A small picture stands over the coil of a clothespin and rocks with its upper half. This wire carries it, with a separate leg on the far side.

Datum: the coil axis, at the pin's middle plane.
- Coil: 3 mm bore, 13 mm long overall. The far leg takes the other half of the bore.
- The pin is 10 mm wide; its top is 5.5 mm up.
- Handle: 3 mm thick, with a 1.6 mm hole 17.7 mm back and 2.5 mm to the near side. The hole's top leans 10.5° toward the coil.
- The picture's back leans 17.5° backward and crosses the pin's top 0.9 mm in front of the axis. Wires are glued flat against it, between 13 and 45 mm above its foot. The far leg's strand is 3.5 mm to the far side.
- The fingertip needs the last 10 mm of the handle, which ends 29 mm back.
- The picture weighs under 2 g. A knocked easel should bend back by hand.
- 200 a year.

One wire can be both the near front leg and the back leg, so the easel becomes a tripod with only one other piece. I use 1.5 mm aluminium 5052-H32, which fingers can straighten.

The wire starts 0.5 mm from the middle of the coil, runs out to 9.5 mm, clear of the spring, and climbs behind the picture. At the top a hairpin of 2.25 mm radius turns it down again. That puts the strands 4.5 mm apart, with the back leg midway between the two front legs.

About 20 mm above the picture's foot the wire leaves the card and slopes back to the handle. It lands far enough forward to keep the fingertip's 10 mm free.

Its last piece is a peg, curved at 18 mm radius about the wire's own axis in the coil. The stand can therefore be hooked into the coil first and then swung down into its hole. All corners share the 2.25 mm radius, for one setting of the wire former.

The part in FreeCAD (millimetres):

```python
"""Easel stand. The origin is the wire's own axis in the coil, 0.75 mm above the coil axis; x runs back, y to the far side, z up."""

from math import asin, atan2, cos, degrees, radians, sin, tan
import FreeCAD as App
import Part
from FreeCAD import Vector

PIN_L = 72
HALF_T = 5.5
TIP_T = 1.4
COIL_X = 43
SPRING_D = 1.2
COIL_R = 2.1
WIRE_D = 1.5
WIRE_BEND = 2.25
END_GAP = 0.5  # room beyond a wire's end in a hole
EASEL_TILT = 17.5
AXLE_HALF, KNEE_Y, CARD_OFFSET = 9.5, 8, 2.25
SPINE_TOP, FORK_X, FORK_Y = 42, 1, 20  # the front legs climb behind the card, and the back leg comes down between them
PROP_R, PROP_Y = 18, -2.5
ANKLE_L = 1  # from the handle's top to the back leg's last corner; the peg below is glued through the handle
AXLE_Z = HALF_T + COIL_R - (SPRING_D + WIRE_D) / 2
DECK_H = 2 * HALF_T - AXLE_Z
EASEL_Y = Vector(sin(radians(EASEL_TILT)), 0, cos(radians(EASEL_TILT)))
EASEL_Z = Vector(-cos(radians(EASEL_TILT)), 0, sin(radians(EASEL_TILT)))
EASEL = App.Placement(Vector(0, 0, 0), App.Rotation(Vector(0, -1, 0), EASEL_Y, EASEL_Z))
CARD_Y = (DECK_H - CARD_OFFSET * EASEL_Z.z) / EASEL_Y.z
SPINES = App.Placement(
    EASEL.multVec(Vector(0, CARD_Y, CARD_OFFSET - WIRE_D / 2)),
    EASEL.Rotation,
)
TAPER = degrees(atan2(HALF_T - TIP_T, PIN_L - COIL_X))
HANDLE_T = HALF_T - PROP_R * tan(radians(TAPER))
PEG_FROM, PEG_MID, PEG_TO = (asin((DECK_H - depth) / PROP_R) for depth in (HANDLE_T, HANDLE_T / 2, 0))
ANKLE = Vector(
    PROP_R * cos(PEG_TO) - ANKLE_L * sin(PEG_TO),
    PROP_Y,
    PROP_R * sin(PEG_TO) + ANKLE_L * cos(PEG_TO),
)


def bent_wire(points, radius):
    """The edges of a polyline with its corners rounded."""
    edges = []
    start = points[0]
    for before, corner, after in zip(points, points[1:], points[2:]):
        back = (before - corner).normalize()
        ahead = (after - corner).normalize()
        half_angle = back.getAngle(ahead) / 2
        setback = radius / tan(half_angle)
        bend_start = corner + back * setback
        bend_middle = corner + (back + ahead).normalize() * (radius / sin(half_angle) - radius)
        bend_end = corner + ahead * setback
        edges.append(Part.LineSegment(start, bend_start).toShape())
        edges.append(Part.Arc(bend_start, bend_middle, bend_end).toShape())
        start = bend_end
    edges.append(Part.LineSegment(start, points[-1]).toShape())
    return edges


def front_leg_path():
    """From inside the coil, up past the pin's flank, and on behind the card."""
    stub = [EASEL.multVec(Vector(x, 0, 0)) for x in (END_GAP, AXLE_HALF)]
    spine = [SPINES.multVec(Vector(FORK_X + 2 * WIRE_BEND, y, 0)) for y in (KNEE_Y, SPINE_TOP)]
    return bent_wire(stub + spine, WIRE_BEND)


def stand_path():
    """The near leg, a hairpin behind the card, and the back leg down to its peg."""
    hairpin = Part.Arc(
        SPINES.multVec(Vector(FORK_X + 2 * WIRE_BEND, SPINE_TOP, 0)),
        SPINES.multVec(Vector(FORK_X + WIRE_BEND, SPINE_TOP + WIRE_BEND, 0)),
        SPINES.multVec(Vector(FORK_X, SPINE_TOP, 0)),
    ).toShape()
    start, middle, end = (
        Vector(PROP_R * cos(a), PROP_Y, PROP_R * sin(a)) for a in (PEG_TO, PEG_MID, PEG_FROM)
    )
    peg = Part.Arc(start, middle, end).toShape()
    back_leg = bent_wire(
        [
            SPINES.multVec(Vector(FORK_X, SPINE_TOP, 0)),
            SPINES.multVec(Vector(FORK_X, FORK_Y, 0)),
            ANKLE,
            start,
        ],
        WIRE_BEND,
    )
    return Part.Wire([*front_leg_path(), hairpin, *back_leg, peg])


path = stand_path()
diameter = WIRE_D

profile = Part.Wire(Part.makeCircle(diameter / 2, Vector(0, -END_GAP, 0), Vector(0, -1, 0)))
result = path.makePipeShell([profile], True, False)
Part.show(result)
```
